Scale falling from hot billets must be kept out of the gap between a gripper's fixed centre plate and each moving jaw. The jaw's flat front is the datum. It runs from 30 to 62 mm off the gripper's centre when open, is 21.8 mm high, and moves 8.2 mm inward. Its inner edge is rounded to 0.6 mm. The centre plate's face lies 2.5 mm behind the datum and ends 21 mm from the centre. A raised block on it reaches 11.5 mm out, and the moving part must not touch it. A finger is bolted on the jaw's front from 25 mm outward, over two 8 mm sleeves at 35.5 and 54.5 mm, and the joint must stay rigid. Each gripper takes two, making 600 a year. They get hot and are replaced with the fingers.

At full opening the gap to be closed is 9 mm wide, and there is only 2.5 mm of depth to work in. A thin joggled shim fits. I laser-cut it from 0.5 mm stainless 304, which stands heat and rust, and bend it twice.

The flat part lies between jaw and finger, and the finger's own screws clamp it. Two 8.2 mm holes pass over the sleeves, so they locate it without extra fixings.

The joggle drops 2.4 mm, which puts the lip 0.1 mm in front of the plate. The lip reaches in to 20.3 mm, so it overlaps the plate's edge by 0.7 mm even when open. As the jaw closes, it sweeps loose scale towards the middle and stops at 12.1 mm, 0.6 mm short of the raised block. The shim is 21.8 mm high, level with the jaw.

CAD program (FreeCAD, mm):

```python
"""Wiper. A joggled shim between jaw and finger, bent at a radius of one thickness."""

import FreeCAD as App
import Part
from FreeCAD import Vector

TUBE_END = 225
RING_L = 9
NECK_L = 35
HEAD_L = 42
JAW_T, GUIDE_Z = 22, 11
JAW_OUT = 62
JAW_L = 33.5
JAW_STEP_X = 30
WIPER_T, WIPER_IN, WIPER_GAP = 0.5, 20.3, 0.1  # its lip shuts the well beside the cover and sweeps the cover's face
FINGER_SCREWS_X = (35.5, 54.5)
SLEEVE_D = 8
COVER_T = 4
COVER_PLAY = 0.1
HEAD_AT = TUBE_END + RING_L + NECK_L
JAW_AT = HEAD_AT + GUIDE_Z
WIPER_AT = JAW_AT + JAW_L
COVER_AT = HEAD_AT + HEAD_L - COVER_T

COVER_WING_H = JAW_T - 2 * COVER_PLAY
WIPER_W, WIPER_HOLE_D = COVER_WING_H, SLEEVE_D + 0.2
WIPER_RISER_X = JAW_STEP_X - WIPER_GAP
WIPER_DROP = WIPER_AT - (COVER_AT + COVER_T + WIPER_GAP)

t, x, z = WIPER_T, WIPER_RISER_X, -WIPER_DROP
section = [(JAW_OUT, 0), (JAW_OUT, t), (x - t, t, 2 * t), (x - t, z + t, t), (WIPER_IN, z + t), (WIPER_IN, z), (x, z, 2 * t), (x, 0, t)]
points = [Vector(corner[0], -WIPER_W / 2, corner[1]) for corner in section]
wiper = Part.Face(Part.makePolygon(points + points[:1])).extrude(Vector(0, WIPER_W, 0))
for u, v, radius in [corner for corner in section if len(corner) == 3]:
    bend = [e for e in wiper.Edges if e.CenterOfMass.distanceToPoint(Vector(u, 0, v)) < 1e-4]
    wiper = wiper.makeFillet(radius, bend)
for screw_x in FINGER_SCREWS_X:
    wiper = wiper.cut(Part.makeCylinder(WIPER_HOLE_D / 2, t, Vector(screw_x, 0, 0)))

result = wiper
Part.show(result)
```
